Please design the housing that carries one driven wheel's shaft and holds its gearmotor in line. Datum: the motor flange's face on the shaft axis, z toward the wheel, y up.
- The flange has a 43.96 mm register, 2 mm high, and M4 screws on a 38 mm square.
- A 25 mm coupling turns from z 3 to 33, and its screw heads sweep 27.5 mm. Its clamp screws are tightened from above at x -8.3, z 8 and x 8.3, z 28.
- Two 6001 bearings, 12 x 28 x 8 mm, start at z 36 and z 53. A 16 mm ring turns on the shaft from z 61.
- The block hangs under a 3 mm sheet at y 25, by M5 x 12 screws at x ±17, z 20 and 42. The channel around it is 60 mm wide inside and ends at z 50.
- Wheel bolt heads turn from z 64.5.

The outer bearing takes 640 N and the shaft pushes 57 N either way. Dry halls, 40 a year.

Motor and shaft must share one axis, so I mill the block from 6061 aluminium bar and cut the register and both bearing seats in one set-up. A folded or bolted housing would add its joints to the misalignment.

The body is a 50 mm cube, which leaves 5 mm on each side in the channel. A 38 mm nose holds the outer bearing with 5 mm of wall around it, and ends at z 64, 0.5 mm from the bolt heads.

Both bearings enter from the motor side, through a 30 mm room that also clears the coupling. The outer one stops on a shoulder with a 24 mm bore, and a circlip groove behind the inner one takes the thrust the other way. No cover or further screws are needed.

Two 6 mm holes from the top let a key reach the clamp screws with the motor in place. The M5 threads are 12 mm deep, and the screws use 9 mm of that.

CAD program (OpenSCAD, mm):

```openscad
// Bearing block. The solid's z 0 is the motor flange's face, as in the brief.
//
// MOTOR_FACE, BLOCK_FACE and the places named _AT count from the middle of the vehicle, where that face lies at 150.

$fn = 96;
eps = 0.01;

TAP_DRILL = [[4, 3.3], [5, 4.2], [6, 5]];
MOTOR_FACE = 144;
FLANGE_T = 6;
FLANGE_BOLTS = 38;
REGISTER_D = 44;
REGISTER_H = 2;
REGISTER_DEPTH = REGISTER_H + 0.4;
BLOCK_FACE = MOTOR_FACE + FLANGE_T;
BLOCK_W = 50;
BLOCK_L = 50;
BLOCK_NOSE_D = 38;
BLOCK_NOSE_L = 14;
BLOCK_BORE = 24;  // the shoulder that the outer bearing stops on
BLOCK_ROOM_D = 30;  // round the coupling; the bearings pass through it
BLOCK_ROOM_L = 32;
BLOCK_BOLT_X = 17;
BLOCK_BOLT_AT = [170, 192];
BLOCK_TAP = [12, 15];  // depth of thread and of hole
FLANGE_TAP = [10, 13];
COUPLING_HUB = 10;
COUPLING_GAP = 10;
COUPLING_AT = BLOCK_FACE + REGISTER_H + 1;
COUPLING_L = 2 * COUPLING_HUB + COUPLING_GAP;
CLAMP_X = 8.3;
KEY_HOLES = [[-CLAMP_X, COUPLING_AT + COUPLING_HUB / 2], [CLAMP_X, COUPLING_AT + COUPLING_L - COUPLING_HUB / 2]];
KEY_HOLE_D = 6;  // from the block's top into the room, under like holes in the sheet: turning the wheel brings each clamp screw under its hole
KEY_HOLE_L = 17;
BEARING_D = 28;
BEARING_W = 8;
BEARING_AT = [186, 203];
CLIP_GROOVE_D = 29.4;
CLIP_GROOVE_W = 1.3;
CLIP_AT = BEARING_AT[0] - 0.2 - CLIP_GROOVE_W;
RING_AT = BEARING_AT[1] + BEARING_W;

// The room of a tapped hole from z = 0 down: thread, plain core hole, drill point.
module blind_hole(d, depths) {
    thread = depths[0];
    hole = depths[1];
    core = lookup(d, TAP_DRILL) / 2;
    rotate_extrude()
        polygon([[0, eps], [d / 2, eps], [d / 2, -thread], [core, -thread], [core, -hole], [0, -hole - core * tan(20)]]);
}

BLOCK_BOLTS = [for (at = BLOCK_BOLT_AT, side = [-1, 1]) [side * BLOCK_BOLT_X, at]];
FLANGE_CORNERS = [for (i = [-1, 1], j = [-1, 1]) [i * FLANGE_BOLTS / 2, j * FLANGE_BOLTS / 2]];

top = BLOCK_L + BLOCK_NOSE_L;
shoulder = RING_AT - BLOCK_FACE;
lead = 0.5;
groove = CLIP_AT - BLOCK_FACE;
seat = BEARING_D / 2;

module body() {
    translate([-BLOCK_W / 2, -BLOCK_W / 2, 0])
        cube([BLOCK_W, BLOCK_W, BLOCK_L]);
    rotate_extrude()
        polygon([[0, 0], [BLOCK_NOSE_D / 2, 0], [BLOCK_NOSE_D / 2, top - lead], [BLOCK_NOSE_D / 2 - lead, top], [0, top]]);
}

module bore() {
    rotate_extrude()
        polygon([
            [0, -eps], [REGISTER_D / 2 + lead, -eps], [REGISTER_D / 2 + lead, 0], [REGISTER_D / 2, lead],
            [REGISTER_D / 2, REGISTER_DEPTH], [BLOCK_ROOM_D / 2, REGISTER_DEPTH],
            [BLOCK_ROOM_D / 2, BLOCK_ROOM_L], [seat + lead, BLOCK_ROOM_L], [seat, BLOCK_ROOM_L + lead],
            [seat, groove], [CLIP_GROOVE_D / 2, groove],
            [CLIP_GROOVE_D / 2, groove + CLIP_GROOVE_W], [seat, groove + CLIP_GROOVE_W],
            [seat, shoulder], [BLOCK_BORE / 2, shoulder],
            [BLOCK_BORE / 2, top - lead], [BLOCK_BORE / 2 + lead, top],
            [BLOCK_BORE / 2 + lead, top + eps], [0, top + eps]
        ]);
}

difference() {
    body();
    bore();
    for (p = KEY_HOLES)
        translate([p[0], BLOCK_W / 2 + eps, p[1] - BLOCK_FACE])
            rotate([90, 0, 0])
                cylinder(d = KEY_HOLE_D, h = KEY_HOLE_L + eps);
    for (p = BLOCK_BOLTS)
        translate([p[0], BLOCK_W / 2, p[1] - BLOCK_FACE])
            rotate([-90, 0, 0])
                blind_hole(5, BLOCK_TAP);
    for (p = FLANGE_CORNERS)
        translate([p[0], p[1], 0])
            rotate([180, 0, 0])
                blind_hole(4, FLANGE_TAP);
}
```
